- Replaceable tip for an arcing finger, which closes before a switch's main contacts and opens after them.
- Heights are from the middle of the closed contact. The finger is 10 mm wide. Its seat runs from a 5 mm deep ledge at −15.1 up to +43, with a 5.5 mm hole at +26 through 14 mm of copper, reached from the front.
- Opposite stands a flat strip, from −35 to +45, 8 mm from the seat when shut.
- At first and last touch the finger's head leans about 4.5° toward the strip.
- Above +21 the tip moves through 20 mm wide notches in steel arc plates. Their sides are straight up to +46.
- Two tips share 4000 A as the circuit opens: 2000 A each. They may also close onto a 100 kA fault, 50 kA each.
- 1,000 transfers; 1,800 tips a year.

This tip takes the arc so that the main contacts don't. Tungsten-copper suits it: the tungsten stands up to the arc and the copper carries the current. It is pressed across its 10 mm width, so the die forms the whole side profile, and is then sintered and tapped.

The body is 7 mm thick and 58 mm long, and runs up into the arc plates' notches as a horn. Around the datum a crown of 100 mm radius stands 1 mm proud and fills the 8 mm gap when shut.

At 4.5° of lean the horn's top leads by about 40 × sin 4.5° = 3 mm, more than the crown's 1 mm. So the top touches first and parts last, and the arc starts up beside the plates, away from the crown that carries the closed current. The top's corner toward the strip has a 3 mm radius, so it doesn't meet the strip on a sharp edge.

One M5 thread at +26 takes a screw from the front. The square lower end lies 0.1 mm above the finger's ledge. To turn past the ledge it needs √(41² + 5²) − 41 = 0.30 mm, and the screw's slack in the 5.5 mm hole can add 0.25 mm to the 0.1 mm. So hold the tip down on the ledge while tightening the screw: it then can't turn unless the clamped joint slips upward.

CAD program (build123d, mm):

```python
"""Arcing tip."""

import math
from build123d import *

ARCING_T = 10
TIP_CROWN = 100  # when shut, the tip bears at the crown's middle
HORN_T = 8
HORN_Z = (-15, 43)
HORN_SCREW_Z = 26
CUT = Mode.SUBTRACT


def both(*values):
    return [side * v for v in values for side in (-1, 1)]


def facing_up(edges):
    face = Face(Wire(edges))
    return face if face.normal_at().Z > 0 else -face


def outline(*corners):
    """A polygon; a corner (a, b, r) is rounded."""
    spots, bends = [Vector(*c[:2]) for c in corners], []
    for k, (corner, here) in enumerate(zip(corners, spots)):
        r = corner[2] if len(corner) > 2 else 0
        back, ahead = (spots[k - 1] - here).normalized(), (spots[(k + 1) % len(spots)] - here).normalized()
        half = math.radians(back.get_angle(ahead)) / 2
        reach = r / math.tan(half)
        bends.append((here + back * reach, here + (back + ahead).normalized() * (r / math.sin(half) - r), here + ahead * reach) if r else (here,))
    edges = []
    for last, bend in zip(bends[-1:] + bends, bends):
        if (bend[0] - last[-1]).length > 1e-6:
            edges.append(Edge.make_line(last[-1], bend[0]))
        if len(bend) == 3:
            edges.append(Edge.make_three_point_arc(*bend))
    return facing_up(edges)


def rect(a0, a1, b0, b1, r=0):
    return outline((a0, b0, r), (a1, b0, r), (a1, b1, r), (a0, b1, r))


def circles(d, centres=((0, 0),)):
    return [Face(Wire.make_circle(d / 2, Plane((a, b, 0)))) for a, b in centres]


def pad(axis, start, end, *faces, mode=Mode.ADD):
    """Extrudes a sketch along an axis; its coordinates are (y, z) for X, (x, z) for Y and (x, y) for Z."""
    plane, way = {"X": (Plane.YZ.offset(start), (1, 0, 0)), "Y": (Plane.XZ.offset(-start), (0, 1, 0)), "Z": (Plane.XY.offset(start), (0, 0, 1))}[axis]
    extrude([plane.location * f for f in faces], amount=end - start, dir=way, mode=mode)


def pocket(axis, start, end, *faces):
    pad(axis, start, end, *faces, mode=CUT)


def holes(axis, start, end, d, centres=((0, 0),)):
    pocket(axis, start, end, *circles(d, centres))


def arcing_tip_blank():
    with BuildPart() as part:
        pad("X", *both(ARCING_T / 2), rect(0, 2 * HORN_T, *HORN_Z))
        pad("X", *both(ARCING_T), Pos(HORN_T - TIP_CROWN, 0) * Rot(Z=180) * circles(2 * TIP_CROWN)[0], mode=Mode.INTERSECT)
        pad("X", *both(ARCING_T / 2), outline((0, HORN_Z[0]), (HORN_T - 1, HORN_Z[0]), (HORN_T - 1, HORN_Z[1], 3), (0, HORN_Z[1])))
    return part.part


with BuildPart() as part:
    add(arcing_tip_blank())
    holes("Y", 0, HORN_T, 5, [(0, HORN_SCREW_Z)])

result = part.part
```
